- Guides the hanging, fixed run of a cable drag chain beside a mast that swings at 75°/s.
- Datum: the mast's right side (x = 0, outward), its axis (y = 0, backward) and its foot.
- Chain: 56 wide in x and 35 deep in y, its middle at x 37.5, y 105. Its bend comes down to height 29; its upper end hangs in a bracket whose lower edge is at 977.
- The mast's side is flat only as far as y 63, where its corner begins. It has four M5 threads at y 50, at heights 85, 365, 645 and 925.
- Ahead of those threads a guide bar is welded to the mast's side, from y 18.5 to 37.5, 7.9 thick, over heights 25 to 985. It keeps the chain's bend off that side as the bend travels up and down.
- The chain's moving run is in front and must stay free.
- Load: only the chain swaying. Dusty, indoors.
- 60 a year.

The chain has to be held behind and on both sides, and stay open in front. A channel folded twice from 1.9 mm S235 sheet does that. It carries only the sway of a light chain, so thin sheet is enough, and the laser cuts its screw holes before folding.

The back is 69 wide and stands at y 126, which leaves about 1.6 mm behind the chain and 1.6 outside it. The outer side is 45 deep and reaches past the chain's front by 6.5.

The inner side is longer, 86 mm, because it must reach beyond the mast's rounded corner to the flat part. It ends at y 40, 2.5 short of the guide bar. Its four 5.5 mm holes lie 76 from the back, ahead of the chain's fixed run. The bend does travel past the lower three, but M5 button heads, 2.75 high, end at x 4.65, and the guide bar stops the chain at x 7.9, so the heads can't rub on it. A length of 960 covers the run from height 25 to 985.

CAD program (OpenSCAD, mm):

```openscad
// Chain tray. A channel behind the chain's fixed run; its long leg is screwed to the mast.
//
// Here x = 0 is the mast's side, y points up from the tray's middle (height 505), and z points forward from the back's rear face (y 126 in the brief).

$fn = 96;

function row(count, pitch, middle = 0) =
    [for (k = [0 : count - 1]) middle + pitch * (k - (count - 1) / 2)];

T2 = 1.9;
CLEAR_5 = 5.5;
THIN_BEND = 2.5;
TRAY_W = 69;
TRAY_Y = 126;
TRAY_LEG = 86;
TRAY_LIP = 45;
TRAY_L = 960;
TRAY_SCREW_Y = 50;
TRAY_HOLES = row(4, 280);
eps = 0.01;

// A rectangle from the origin with its two bottom corners rounded.
module round_bottom(w, h, r) {
    hull() {
        for (x = [r, w - r])
            translate([x, r]) circle(r);
        translate([0, r]) square([w, h - r]);
    }
}

// The sheet's section, with bends of that inner radius.
module folded(t, radius) {
    difference() {
        round_bottom(TRAY_W, TRAY_LEG, radius + t);
        translate([t, t])
            round_bottom(TRAY_W - 2 * t, TRAY_LEG, radius);
        // the lip is shorter than the leg
        translate([TRAY_W - t - 1, TRAY_LIP])
            square([t + 2, TRAY_LEG]);
    }
}

difference() {
    rotate([90, 0, 0])
        linear_extrude(height = TRAY_L, center = true)
            folded(T2, THIN_BEND);

    for (y = TRAY_HOLES)
        translate([-eps, y, TRAY_Y - TRAY_SCREW_Y])
            rotate([0, 90, 0])
                cylinder(h = T2 + 2 * eps, d = CLEAR_5);
}
```
